- Upright of an indoor tow vehicle's mast. It carries a control console and, above it, a signal lamp. Heights are from its lower end.
- The foot is weldable steel with a 49 mm socket, 42 deep.
- At 672 a cap closes the top; its plug is 43.1 mm across and 36 long.
- Console arms lie against its front and rear. Their M6 screws, at 644 and 662, pass through into the plug.
- An 8 mm cable leaves at 13 high through the foot's 14 mm opening, at 210° from forward.
- Cables enter from the left through an 18 mm bush that slopes up and outward at 45°, crossing the axis at 599.
- Load: 100 N from any side at 632.
- 200 a year.

The mast is also the cable duct, so a tube is the natural choice, and the 49 mm socket suits a stock size: 48.3 × 3.2 mm in S235, which welds to the foot. The push bends it just above the socket by 100 × 0.59 = 59 N m. On 4.8 cm³ that is 12 MPa, so strength leaves plenty of room for the openings.

Raw tube is not round or even enough inside for the cap. After sawing, the top is faced and bored to 43.2 mm for 37 mm, slightly over the largest raw bore, so the cutter cleans up every tube. About 2.5 mm of wall remains there.

Four 6.6 mm holes for the arms, the 14 mm cable hole and the sloping 18 mm port are drilled in one jig, which fixes their angles to each other. The tube is powder coated after welding, with the bore at the top plugged: a coat of 0.06 to 0.1 mm would narrow it by 0.12 to 0.2 mm, and the cap has only 0.1 mm of play.

The model, in FreeCAD:

```python
"""Mast tube."""

import math

import FreeCAD as App
import Part
from FreeCAD import Vector

DECK_Z = 262
CLEAR = {3: 3.4, 4: 4.5, 5: 5.5, 6: 6.6, 8: 9}  # ISO 273 medium
LEAD = 0.5  # lead-in chamfers
FOOT_FLOOR = 6
MAST_D, MAST_WALL, MAST_TOP = 48.3, 3.2, 940  # EN 10219 tube: 0.5 each way on the diameter, a tenth on the wall
CAP_SEAT_D = 43.2
MAST_LOW = DECK_Z + FOOT_FLOOR
CABLE_Z = 281
CABLE_TURN = 210
CABLE_HOLE = 14
PORT_BUSH = (18.6, 14, 26)
PORT_BUSH_IN = 19
CAP_PLUG = 36
CAP_SEAT_L = CAP_PLUG + 1
CONSOLE_Y, CONSOLE_Z, CONSOLE_TILT = 85, 904, 45  # middle of its back
ARM_SCREW_Z = (912, 930)
ARM_CABLE_V = 34
MAST_PORT_D = 18
X = Vector(1, 0, 0)
Z = Vector(0, 0, 1)


def tan(degrees):
    return math.tan(math.radians(degrees))


def polar(radius, degrees):
    return radius * math.cos(math.radians(degrees)), radius * math.sin(math.radians(degrees))


def drilled(point, way, d, depth):
    """Hole to a depth below the point, against the way; the tool stands out as far above it."""
    return Part.makeCylinder(d / 2, 2 * depth, point + way * depth, way * -1)


CONSOLE_WAY = Vector(0, *polar(1, 90 - CONSOLE_TILT))  # square to the console's back
CONSOLE_UP = CONSOLE_WAY.cross(X * -1)
CABLE_WAY = Vector(*polar(1, CABLE_TURN), 0)
PORT_N = ARM_CABLE_V / tan(CONSOLE_TILT) - CONSOLE_Y / math.sin(math.radians(CONSOLE_TILT))  # where the way out of the console meets the mast's axis
MAST_PORT = Vector(0, CONSOLE_Y, CONSOLE_Z) + CONSOLE_UP * ARM_CABLE_V + CONSOLE_WAY * PORT_N


def mast_holes():
    """Place on the tube, way out, diameter and depth of each hole."""
    holes = [(Vector(side * MAST_D / 2, 0, z), X * side, CLEAR[6], 2 * MAST_WALL) for side in (-1, 1) for z in ARM_SCREW_Z]
    holes += [
        (CABLE_WAY * (MAST_D / 2) + Z * CABLE_Z, CABLE_WAY, CABLE_HOLE, 2 * MAST_WALL),
        (MAST_PORT + CONSOLE_WAY * (PORT_BUSH_IN + PORT_BUSH[2]), CONSOLE_WAY, MAST_PORT_D, PORT_BUSH[2]),
    ]
    return [(point - Z * MAST_LOW, way, d, depth) for point, way, d, depth in holes]


def ring(outside, bore, length):
    return Part.makeCylinder(outside / 2, length).cut(Part.makeCylinder(bore / 2, length))


top = MAST_TOP - MAST_LOW
tube = ring(MAST_D, MAST_D - 2 * MAST_WALL, top)
tube = tube.cut(Part.makeCylinder(CAP_SEAT_D / 2, CAP_SEAT_L, Vector(0, 0, top - CAP_SEAT_L)))
tube = tube.cut(Part.makeCone(CAP_SEAT_D / 2, CAP_SEAT_D / 2 + LEAD, LEAD, Vector(0, 0, top - LEAD)))
for point, way, d, depth in mast_holes():
    tube = tube.cut(drilled(point, way, d, depth))

result = tube
Part.show(result)
```
